The turning axis of a painting robot is driven through a hollow centre shaft, and this gear passes the motor's torque to it. The motor's pinion has 23 teeth of module 2 at 20°, stands 93 mm from the shaft's axis and must be slowed in the ratio 70:23. Taking the shaft's flange face as datum, the pinion's teeth run from 2 mm behind it to 20 mm in front; the flange is 92 mm across with a 64.94 mm pilot and six M5 threads on a 78 mm circle, and the shaft can float 0.6 mm endways. Peak torque at this gear, with the losses of the reducer behind it, is 42 N m at about 1,000 rpm, in grease, two shifts a day, for 300 robots a year.

Ratio and centre distance fix 70 teeth of module 2, 144 mm over the tips. What remains is to make them last.

The tooth force is 42 / 0.070 ≈ 600 N. With an 18 mm face, bending is 600 / (18 × 2 × 0.43) ≈ 39 MPa, so wear decides the material and not strength. I use 16MnCr5: turned, hobbed, case-hardened and then ground to remove the distortion. The teeth are thinned by 0.08 mm for backlash.

The 18 mm face lies inside the pinion's 22 mm with 2 mm to spare at each end, so 0.6 mm of shaft float never uncovers a tooth.

A 65 mm bore centres the gear on the pilot. Six 5.5 mm holes let the screws clamp it to the flange; each carries 42 / 0.039 / 6 ≈ 180 N, which friction holds. The plain disc has no keyway to weaken the thin ring between bore and holes.

CAD program (FreeCAD, mm):

```python
"""Centre gear."""

import math
import FreeCAD as App
import Part
from FreeCAD import Vector

LEAD_IN = 0.5
CLEAR = {3: 3.4, 4: 4.5, 5: 5.5, 6: 6.6, 8: 9, 10: 11, 12: 14, 14: 15.5, 16: 18}
GEAR_MODULE = 2
GEAR_TEETH = 70
GEAR_W = 18
BACKLASH = 0.08
GEAR_BORE = 65
GEAR_SCREW_R = 39


def polar(r, angles):
    return [Vector(r * math.cos(math.radians(a)), r * math.sin(math.radians(a)), 0) for a in angles]


def turned(profile):
    """Revolves a half section (radius, z) about the Z axis."""
    points = [Vector(r, 0, z) for r, z in profile]
    face = Part.Face(Part.makePolygon(points + points[:1]))
    return face.revolve(Vector(0, 0, 0), Vector(0, 0, 1), 360)


GEAR_HOLES = polar(GEAR_SCREW_R, range(0, 360, 60))


def flank(module, teeth, backlash):
    """(radius, half angle) of an involute tooth from its root to its tip."""
    pitch = module * teeth / 2
    base, root, tip = pitch * math.cos(math.radians(20)), pitch - 1.25 * module, pitch + module
    involute = lambda r: math.tan(math.acos(base / r)) - math.acos(base / r)
    radii = [root + (tip - root) * (k / 4) ** 1.5 for k in range(5)]
    return root, [(r, (math.pi * module / 2 - backlash) / (2 * pitch) + involute(pitch) - involute(r)) for r in radii]


def spline(points):
    curve = Part.BSplineCurve()
    curve.interpolate(points)
    return curve.toShape()


def spur_outline(module, teeth):
    root, side = flank(module, teeth, BACKLASH)
    spot = lambda r, a: Vector(r * math.cos(a), r * math.sin(a), 0)
    edges, step = [], math.tau / teeth
    for k in range(teeth):
        up, down = ([spot(r, k * step + s * a) for r, a in side] for s in (-1, 1))
        edges += [
            spline(up),
            Part.Arc(up[-1], spot(side[-1][0], k * step), down[-1]).toShape(),
            spline(down[::-1]),
            Part.Arc(down[0], spot(root, (k + 0.5) * step), spot(root, (k + 1) * step - side[0][1])).toShape(),
        ]
    return Part.Face(Part.Wire(edges))


def plain_bore(d, z0, z1):
    return [(d / 2 + LEAD_IN, z0), (d / 2, z0 + LEAD_IN), (d / 2, z1 - LEAD_IN), (d / 2 + LEAD_IN, z1)]


GEAR_R = GEAR_MODULE * (GEAR_TEETH / 2 + 1)


def make_centre_gear():
    # The 45 degree chamfers run on outwards to a ridge; the tooth tips bound the outside
    end_r = GEAR_R - LEAD_IN
    outside = [(end_r, 0), (end_r + GEAR_W / 2, GEAR_W / 2), (end_r, GEAR_W)]
    blank = turned(outside + plain_bore(GEAR_BORE, 0, GEAR_W)[::-1])
    # Half a tooth round, so that the seam of the chamfers falls in a gap
    blank.rotate(Vector(0, 0, 0), Vector(0, 0, 1), 180 / GEAR_TEETH)

    screws = [Part.makeCylinder(CLEAR[5] / 2, GEAR_W + 2, p - Vector(0, 0, 1)) for p in GEAR_HOLES]
    blank = blank.cut(screws)

    teeth = spur_outline(GEAR_MODULE, GEAR_TEETH)
    teeth.translate(Vector(0, 0, -1))
    return blank.common(teeth.extrude(Vector(0, 0, GEAR_W + 2)))


result = make_centre_gear()
Part.show(result)
```
